Inside a mains power supply, live solder joints and a live heat sink sit close to an earthed steel tray. Where the air gap is below 2.5 mm, solid insulation has to make up for it.

Datum: tray's outer lower left corner at the fan end; y runs along the case.

- Tray: floor top z = 0.8; left wall inner face x = 0.8; right lip inner face x = 66.9, 9 high.
- Live lead tips reach down to z = 3. The live area runs from y = 33 to about 132; a fan fills the case up to y = 31.8.
- Heat sink: nearest point x = 3.5, z = 9.8 to 34.6.
- Board standoffs, 4.2 across, at x/y 6.4/38, 59.5/38, 61.8/74 and 6.4/127.
- The lid's lip, 0.8 thick, slides down the left wall's inner face to z = 32.4. The lid's own insulating film hangs inside the lip, down to z = 28, from y = 41 to 124.
- A moving leaf spring hangs at the right, lower edge z = 24.1.
- Flame class V0; 200,000 a year.

The lead tips are 2.2 mm from the floor, under the 2.5 mm asked, so the floor needs a continuous sheet of insulation. Polycarbonate film, V0 and 0.25 mm thick, costs almost none of that gap. It is cut flat on a steel-rule die and folded.

One piece covers the floor from y = 32.3 to 146 and turns up both sides. A fold leaves no seam in the corners, where separate strips would.

On the left it rises to z = 32.0, behind almost the whole height of the heat sink, and stops 0.4 mm below the lid's lip so the two don't collide. The lip itself is only 1.9 mm from the heat sink; the lid's own film covers it and laps this one by 4 mm, so the lid must never be fitted without that film. On the right it goes past the tray's lip to z = 23.5, just under the moving spring.

Four holes of 4.6 mm fit over the standoffs with 0.2 mm all round. They locate the film while it is stuck down.

The model, in OpenSCAD:

```openscad
// Floor liner.

$fn = 96;
eps = 0.01;

W = 68.5;
T = 0.8;  // sheet, and its inner bend radius
HEM_FOOT = 32.4;
FAN_DEPTH = 28;
GROMMET_REAR = 3;
FAN_Y = T + GROMMET_REAR;
FAN_BAY = [42.9, FAN_Y + FAN_DEPTH + 0.5];  // cut out of the cover
STANDOFF_D = 4.2;
BOARD_HOLES = [[6.4, 38], [59.5, 38], [61.8, 74], [6.4, 127], [6.4, 169.5], [61.8, 178]];
LINER_T = 0.25;  // insulation round the mains side
LINER_R = 0.55;
LINER_Y = [FAN_BAY[1], 146];
LINER_LEFT = HEM_FOOT - 0.4;
LINER_RIGHT = 23.5;

// outer faces of the liner
left = T;
right = W - 2 * T;
floor_z = T;
outer_r = LINER_R + LINER_T;

// points of an arc round c, from angle a0 to a1
function arc(c, r, a0, a1, n = $fn / 4) =
    [for (i = [0:n]) let (a = a0 + (a1 - a0) * i / n) c + r * [cos(a), sin(a)]];

module liner() {
    bend_left = [left + outer_r, floor_z + outer_r];
    bend_right = [right - outer_r, floor_z + outer_r];

    translate([0, LINER_Y[1], 0])
        rotate([90, 0, 0])
            linear_extrude(LINER_Y[1] - LINER_Y[0])
                polygon(concat(
                    // outside, from the left edge to the right
                    [[left, LINER_LEFT]],
                    arc(bend_left, outer_r, 180, 270),
                    arc(bend_right, outer_r, 270, 360),
                    [[right, LINER_RIGHT]],
                    // inside, back to the left edge
                    [[right - LINER_T, LINER_RIGHT]],
                    arc(bend_right, LINER_R, 360, 270),
                    arc(bend_left, LINER_R, 270, 180),
                    [[left + LINER_T, LINER_LEFT]]
                ));
}

module standoff_holes() {
    for (p = BOARD_HOLES)
        if (p[1] < LINER_Y[1])
            translate([p[0], p[1], T - eps])
                cylinder(r = STANDOFF_D / 2 + 0.2, h = LINER_T + 2 * eps);
}

difference() {
    liner();
    standoff_holes();
}
```
